A soft foam cushion for a patient needs a stiff base that comes off its mount together with the foam.

- Cushion: 302 mm from front to back and 310 mm wide, corners of 115 mm radius, with its lower edge rounded to a radius of 18 mm. The foam is bonded on top and must hide the base's edge.
- Mount: a steel plate 5 mm thick under the base, 160 mm wide, from 96 mm in front of the cushion's centre to 40 mm behind it.
- Its four 5.5 mm holes are 82 mm in front of the centre and 25 mm behind it, each 62 mm to left and right. M5 × 10 screws come from below, and must not press into the foam.
- Load: 1,000 N, also when the patient sits down on the rear half first.
- Lifted by hand for cleaning, so light.
- Annual need: 20.

The hard case is a patient who lands on the rear. The mount ends 40 mm behind the centre, and the base overhangs it by 91 mm. With all 1,000 N halfway out, that is 45.5 N m. The sheet is 270 mm wide there, but the mount holds only 160 mm of it. At 5 mm thick, that strip has a section of 667 mm³ and sees 68 N/mm². Aluminium 6061-T6 yields at about 240 N/mm² and takes that, at a third of the weight of steel.

The pan is a flat piece cut by laser. It follows the cushion's outline 20 mm inside its edge, 262 × 270 mm, so the foam overhangs it all round and keeps its edge away from the legs. The foam's flat underside ends 18 mm inside that outline. With a pan only 12 mm inside it, the outer 6 mm would have no bond, and the gap above them, up to 1 mm high, would catch disinfectant. At 20 mm the bond reaches the pan's edge, with 2 mm to spare for placing the foam.

The four holes are threaded M5 in the sheet itself. A 10 mm screw passes the 5 mm mount and fills the 5 mm of thread, so it ends flush under the foam. With no nuts on top, the bonding face stays flat.

Powder coating protects it from disinfectant that runs down the cushion.

The part in CadQuery (millimetres):

```python
"""Seat pan. x points forward; the cushion's centre lies at x = -810, y = 0, and the pan's underside at z = 0."""

import cadquery as cq

CUSHION_X = -810
CUSHION_L = 302
CUSHION_W = 310
CUSHION_R = 115
SEAT_PLATE_T = 5
SEAT_BOLTS = [(x, y) for x in (-835, -728) for y in (-62, 62)]
INSET = 20  # the foam's flat underside ends 18 inside the outline

pan = (
    cq.Workplane("XY", origin=(CUSHION_X, 0, 0))
    .rect(CUSHION_L - 2 * INSET, CUSHION_W - 2 * INSET)
    .extrude(SEAT_PLATE_T)
    .edges("|Z")
    .fillet(CUSHION_R - INSET)
)
bolt_holes = cq.Workplane("XY").pushPoints(SEAT_BOLTS).circle(5 / 2).extrude(SEAT_PLATE_T)

result = pan.cut(bolt_holes)
```
